Above a small screw press we need the top member that carries its motor and joins its two columns. When the press works, the motor pulls upward at the centre with up to 200 N.

Datum: the press axis, and z 0 at the member's underside. Columns of 11.97 mm end at z 4, at (±81, 0), and take M6 screws from above. The motor stands on top: 22 mm pilot, 2 mm high, and M3 threads on a 31 mm square, entered from below by screws 16 mm long; its threads are 4.5 mm deep. A bulkhead is screwed down on top with M4 at (±52, 16). An optical switch sits on the rear face, at y 24, with M3 screws at x −21.5 and −2.5, z 6. The crosshead's bush comes up against the underside as a stop.

Side panels stand at x ±95. Heat from below is mild. We build 800 a year.

The columns must stand parallel, so their seats have to be accurate to each other. That calls for a milled block: 6061-T6 aluminium, 180 x 48 x 12 mm, with both 12 mm seats cut 4 mm deep in one set-up.

The weakest section is the middle, where the 22.2 mm motor pilot leaves 25.8 mm of width. Taking 200 N at the centre of a 162 mm span gives 8100 N mm, and 8100 / 619 = 13 MPa. The middle rises by about 0.04 mm, which the press doesn't notice.

The thickness also suits the screws. The motor's M3 x 16 screws pass 12 mm of metal and enter the motor by 4 mm, short of its 4.5 mm limit. Above each column seat 8 mm is left under the M6 head.

The bulkhead's M4 screws have threads right through. The switch has two blind M3 threads, 4.5 mm deep, in the rear face.

The model, in OpenSCAD:

```openscad
// Bridge.

$fn = 96;

PRESS_Y = -48;
SWITCH_HOLES = 19;
COLUMN_X = 81;
COLUMN_D = 12;
PILOT_L = 4;
BRIDGE = [180, 48, 12];
STEPPER_HOLES = 31;
STEPPER_PILOT = 22;
VANE_X = -12;
BULKHEAD_TOPS = [for (s = [-1, 1]) [s * 52, PRESS_Y + 16]];
PITCH = [[3, 0.5], [4, 0.7], [5, 0.8], [6, 1]];
CLEAR = [[3, 3.4], [4, 4.5], [5, 5.5], [6, 6.6]];
eps = 0.01;

function grid(pitches, at = [0, 0]) =
    [for (i = [-1, 1], j = [-1, 1]) [at[0] + i * pitches[0] / 2, at[1] + j * pitches[1] / 2]];

function pair(pitch, at = [0, 0]) =
    [for (i = [-1, 1]) [at[0] + i * pitch / 2, at[1]]];

// A hole up through the whole thickness of the bridge.
module through_hole(r) {
    translate([0, 0, -eps])
        cylinder(r = r, h = BRIDGE[2] + 2 * eps);
}

// A stepped hole, going down from the origin.
module counter_bore_hole(r, bore_r, bore_depth, depth) {
    translate([0, 0, -depth])
        cylinder(r = r, h = depth);
    translate([0, 0, -bore_depth])
        cylinder(r = bore_r, h = bore_depth + eps);
}

// A blind metric thread, drilled two pitches deeper.
module tapped(size, depth) {
    pitch = lookup(size, PITCH);
    counter_bore_hole((size - pitch) / 2, size / 2, depth, depth + 2 * pitch);
}

COLUMNS = pair(2 * COLUMN_X, [0, PRESS_Y]);

module bridge() {
    difference() {
        translate([-BRIDGE[0] / 2, -BRIDGE[1] / 2, 0])
            cube(BRIDGE);
        through_hole(STEPPER_PILOT / 2 + 0.1);
        for (p = grid([STEPPER_HOLES, STEPPER_HOLES]))
            translate(p)
                through_hole(lookup(3, CLEAR) / 2);
        // the columns' ends are piloted here
        for (p = COLUMNS)
            translate([p[0], 0, 0])
                rotate([180, 0, 0])
                    counter_bore_hole(lookup(6, CLEAR) / 2, COLUMN_D / 2, PILOT_L, BRIDGE[2] + eps);
        for (p = BULKHEAD_TOPS)
            translate([p[0], p[1] - PRESS_Y, 0])
                through_hole(2);
        for (p = pair(SWITCH_HOLES, [VANE_X, 0]))
            translate([p[0], BRIDGE[1] / 2, BRIDGE[2] / 2])
                rotate([-90, 0, 0])
                    tapped(3, 4.5);
    }
}

bridge();
```
